Cover for the drone's battery bay. Crews take it off by hand, without tools, at every pack change. The pack is strapped down separately, so the cover holds only itself, against about 32 g that throws it upward at lift-off.

Deck's top face is z 0. The bay is a 60.8 mm square hole whose corners lie on x and y. The strap's lap, 50 x 20 mm, is the highest thing inside, at z +14.7. Finger guards stand 31.6 mm from the centre on all four sides.

The deck is 1 mm thick. At the +y and −y corners it has slots 9.8 mm wide, from 41.8 to 47.5 mm out, for whatever holds the cover. Two 3.4 mm battery wires leave at the +x corner, at z +3.9 and +7.5, and stay plugged in while the cover is lifted. The pack gets warm. 2,000 a year.

Opening by hand at every pack change calls for snap arms that last. PC-ABS bends better than plain ABS and takes paint. Each arm hangs about 16 mm from the top edge, is about 1.7 mm thick and moves 0.7 mm: 1.5 × 1.7 × 0.7 / 16² = 0.7 % strain. Pinching the two arms together frees the barbs.

A tongue 1 mm thick and 2.4 deep stands in the slot behind each arm. A twist of the cover then bears on the tongues and cannot draw a barb in.

The box is 62.6 mm square, so it covers the hole by 0.9 mm a side and clears the guards by 0.3. With a 1 mm roof at z +16.5 it stays 0.8 mm above the strap. A notch, open at the bottom, lets the cover lift off over the wires. Six slots in the roof let warm air out.

CAD program (build123d, mm):

```python
"""Hatch. Heights count from the ground under the drone's foot: the deck's top face, z 0 in the brief, is at DECK_Z here."""

import math
from build123d import *

DRAFT = 0.6
SHUT_OFF = 3
DECK_Z = 483.5
DECK_T = 1
HATCH_W, HATCH_T, HATCH_TOP, HATCH_R, HATCH_EDGE, HATCH_NOTCH = 62.6, 1, 500, 3.4, 2.6, 7  # only a cover: it stands 0.8 clear of the strap
HATCH_CORNER = (HATCH_W / 2 - HATCH_R) * math.sqrt(2) + HATCH_R
LATCH_R, LATCH_W, LATCH_T, LATCH_BARB, LATCH_NOSE = 47.4, 9.4, 1.6, 0.8, 3.2  # the hatch's two latches: pinched, they let go
TONGUE_T, TONGUE_H = 1, 2.4  # behind each latch a tongue stands in the deck, so a twist of the hatch can't draw the barb in
LATCH_Z = DECK_Z - DECK_T - 0.1
POWER_D, PACK_LEAD_Z = 3.4, (487.4, 491)  # 14 AWG silicone wire


def lean(height, angle=DRAFT):
    return height * math.tan(math.radians(angle))


def rib(x0, x1, thick, root, tip, draft=DRAFT):
    """A rib along X between two heights: thick at its tip, wider at its root."""
    grow = lean(abs(tip - root), draft)
    ends = [Wire.make_polygon([(x0 - g, -thick / 2 - g, z), (x1 + g, -thick / 2 - g, z), (x1 + g, thick / 2 + g, z), (x0 - g, thick / 2 + g, z)]) for z, g in ((root, grow), (tip, 0))]
    return Solid.make_loft(ends, ruled=True)


def hatch_box(inset=0.0):
    """The lid's box, or the room inset inside it; its corners lie on X and Y."""
    with BuildPart() as box:
        with BuildSketch(Plane.XY.offset(DECK_Z)):
            RectangleRounded(HATCH_W - 2 * inset, HATCH_W - 2 * inset, HATCH_R - inset, rotation=45)
        extrude(amount=HATCH_TOP - inset - DECK_Z, taper=1)
        fillet(box.edges().group_by(Axis.Z)[-1], HATCH_EDGE - inset)
    return box.part


def hatch_notch():
    """The way of the pack's lead through one corner of the hatch."""
    return rib(HATCH_CORNER - 8, HATCH_CORNER + 2, HATCH_NOTCH, DECK_Z, PACK_LEAD_Z[1] + POWER_D / 2 + 0.7, 3)


def latch_sides():
    """All between the sides of a latch, which is widest at the deck."""
    return [rib(0, 2 * LATCH_R, LATCH_W - 2 * lean(abs(z - DECK_Z), draft), DECK_Z, z, draft) for z, draft in ((HATCH_TOP, SHUT_OFF), (LATCH_Z - LATCH_NOSE, DRAFT))]


outside, room = hatch_box(), hatch_box(HATCH_T)
corner, back, bridge, tip = HATCH_CORNER, LATCH_R - LATCH_T, HATCH_TOP - 1.6, LATCH_Z - LATCH_NOSE
tongue = [(corner - TONGUE_T, DECK_Z), (corner - TONGUE_T, LATCH_Z - 0.2), (corner - 0.5, DECK_Z - TONGUE_H), (corner + 0.05, DECK_Z - TONGUE_H)]
with BuildPart() as latch:  # an arm hangs from a bridge, and its barb catches under the deck
    with BuildSketch(Plane.XZ) as side:
        Polygon((corner - 6, DECK_Z), *tongue, (corner + 0.25, bridge), (back - 0.5, bridge), (back, LATCH_Z), (back + 0.1, tip), (back + 0.9, tip),
                (LATCH_R + LATCH_BARB, LATCH_Z - 0.5), (LATCH_R + LATCH_BARB, LATCH_Z), (LATCH_R, LATCH_Z), (LATCH_R - 0.3, HATCH_TOP), (corner - 6, HATCH_TOP), align=None)
        fillet(side.vertices().group_by(Axis.Y)[-1].sort_by(Axis.X)[-1], 2.4)
    extrude(amount=LATCH_W, both=True)
    add(Solid.fuse(*latch_sides()), mode=Mode.INTERSECT)
with BuildPart() as hatch:
    add(outside)
    with PolarLocations(0, 2, start_angle=90):
        add(latch.part)
    add(room, mode=Mode.SUBTRACT)
    add(hatch_notch(), mode=Mode.SUBTRACT)
    with BuildSketch(Plane.XY.offset(HATCH_TOP)):  # vents
        with Locations(*[Rot(0, 0, 45) * Pos(0, side * y) for side in (1, -1) for y in (12, 16, 20)]):
            SlotOverall(30, 1.6)
    extrude(amount=-HATCH_T, mode=Mode.SUBTRACT)

result = hatch.part
```
